An air drive's cylinder needs a cover for its front end. The cover must also pass air from a duct in the housing's wall into the cylinder.

Seen from outside, with the bore's axis as datum, x to the right and y up, the housing's flat end has:
- a 75 mm bore, opened by a lead-in to 76.4 mm at the face
- a 4 mm air duct at x −33.5, y −25
- four M5 threads, 14 mm deep, at x ±31, y ±34
- an outline 85 mm wide and 100 mm high, with a pad at lower left that reaches x −52.

The piston stops 0.2 mm short of this face. A solenoid coil stands beyond x −53, so stay clear of it. Air reaches 8 bar, which puts at least 0.8 × π/4 × 75² = 3.5 kN on the cover. It is hosed down from outside. Quantity: 3,000 a year.

The cover has to seal two openings and join them. One groove therefore runs round the bore and bulges out round the duct, so a single O-ring encloses both. Inside it, a notch about 3 mm wide leads the air across. The groove is 1.5 mm deep for 2 mm cord, a squeeze of a quarter.

I die cast it in A380. At 3,000 a year the die pays, since notch, pockets and screw seats come out of it ready formed.

The flange is 10 mm thick and follows the housing's outline. Pockets in its back, outside the seal, keep the walls even. The middle rises to 28 mm as a hollow cup with walls of about 3.5 mm. Its flat end sees 0.75 × 0.8 × (32.5 / 3.5)² = 52 MPa if its edge holds firm, against a yield of about 160.

Air acts out to the seal's 39.3 mm radius: 3.9 kN, or about 1 kN on each of four M5 screws. The flange's sides have 2 degrees of draft. The groove is cast too, and straight walls would drag on the die, so its walls lean 2 degrees as well. That leaves the floor about 2.55 mm wide, enough for the squeezed cord's 2.4 mm.

The part in CadQuery (millimetres):

```python
"""Front cap."""

from math import atan2, degrees, hypot, radians, tan
import cadquery as cq

SIDES = (-1, 1)
CORNERS = [(a, b) for a in SIDES for b in SIDES]
DIE_STOCK = 0.6
BARREL_SIDE = 42.5
BARREL_H = 50
PAD_X = -52
BARREL_OUTLINE = [(32, -BARREL_H), (32, -41), (BARREL_SIDE, -41), (BARREL_SIDE, 41), (24, 41), (24, BARREL_H), (-24, BARREL_H), (-24, 41),
                  (-BARREL_SIDE, 41), (-BARREL_SIDE, 5), (PAD_X, 3), (PAD_X, -41), (-32, -41), (-32, -BARREL_H)]
BARREL_ROUND, DUCT, DUCT_D = 2, (-33.5, -25), 4
CAP_T, CAP_H, CAP_D, CAP_WALL, CAP_SCREWS = 10, 28, 79, 3.5, [(31 * a, 34 * b) for a, b in CORNERS]
CAP_ROOM_R, CAP_SEAL_R, CAP_POCKETS = 36.5, 39.3, [(37.5 * a, 24.5 * b) for a, b in CORNERS[1:]]
SEAL_GROOVE_W = 2.7
SEAL_GROOVE_H = 1.5
SCREW_HOLE_D = 5.5


def rounded(points, radius):
    """A polygon with all its corners rounded."""
    return cq.Sketch().polygon(points + points[:1]).vertices().fillet(radius)


def spun(points, radius):
    """A turned body with its top edge rounded."""
    return cq.Workplane("XZ").polyline(points).close().revolve().edges(">Z").fillet(radius)


def die_face():
    return cq.Workplane("XY", origin=(0, 0, -DIE_STOCK))


def groove_core(r, place=(0, 0), draft=2):
    """A round core from the die's face to the seal groove's floor."""
    depth = DIE_STOCK + SEAL_GROOVE_H
    return cq.Workplane(cq.Solid.makeCone(r, r - depth * tan(radians(draft)), depth, cq.Vector(*place, -DIE_STOCK)))


def seal_groove():
    half = SEAL_GROOVE_W / 2
    duct_r = DUCT_D / 2 + 1.8
    outer = (
        groove_core(CAP_SEAL_R + half)
        .union(groove_core(duct_r + half, DUCT))
        .edges("not(<Z or >Z)").filter(lambda e: e.Center().x < 0)
        .fillet(4 - half)
    )
    # the inner walls lean the other way, so the groove narrows to its floor
    return (
        outer
        .cut(groove_core(CAP_SEAL_R - half, draft=-2))
        .cut(groove_core(duct_r - half, DUCT, draft=-2))
    )


def cap_casting():
    plate = (
        die_face().placeSketch(rounded(BARREL_OUTLINE, BARREL_ROUND))
        .extrude(CAP_T + DIE_STOCK, taper=2)
        .faces(">Z").edges().fillet(1)
    )
    dome = spun([(0, CAP_T - 1), (CAP_D / 2, CAP_T - 1), (CAP_D / 2 - 4, CAP_H), (0, CAP_H)], 4)
    room = spun([(0, -DIE_STOCK), (CAP_ROOM_R, -DIE_STOCK), (CAP_ROOM_R - 0.6, CAP_T),
                 (CAP_D / 2 - 3.5 - CAP_WALL, CAP_H - CAP_WALL), (0, CAP_H - CAP_WALL)], 2)

    # air notch from the duct
    notch_w = DUCT_D - 0.8
    notch = (
        die_face().pushPoints([(DUCT[0] * 0.9, DUCT[1] * 0.9)])
        .slot2D(2 * 0.09 * hypot(*DUCT) + notch_w, notch_w, degrees(atan2(DUCT[1], DUCT[0])))
        .extrude(5, taper=5)
    )

    # cored pockets
    core_h = CAP_T - 2.5
    slots = (
        die_face()
        .pushPoints([(0, 44.5)]).slot2D(40, 5)
        .pushPoints([(0, -44.5)]).slot2D(58, 5)
        .extrude(core_h, taper=4)
    )
    pad_pocket = die_face().placeSketch(
        rounded([(PAD_X + 2.5, 0), (PAD_X + 2.5, -38.5), (-36.5, -38.5), (-36.5, -32), (-41, -28), (-41, -16), (-43.5, 0)], 1.5)
    ).extrude(core_h, taper=4)
    round_pockets = die_face().pushPoints(CAP_POCKETS).circle(2.5).extrude(core_h, taper=4)

    screw_seats = cq.Workplane("XY", origin=(0, 0, CAP_T - 1.5)).pushPoints(CAP_SCREWS).circle(5).extrude(2, taper=-6)

    return (
        plate.union(dome)
        .cut(room)
        .cut(seal_groove())
        .cut(notch)
        .cut(slots)
        .cut(pad_pocket)
        .cut(round_pockets)
        .cut(screw_seats)
    )


screw_holes = die_face().pushPoints(CAP_SCREWS).circle(SCREW_HOLE_D / 2).extrude(CAP_T + DIE_STOCK)
face_stock = cq.Workplane("XY").rect(200, 200).extrude(-10)

result = cap_casting().cut(screw_holes).cut(face_stock)
```
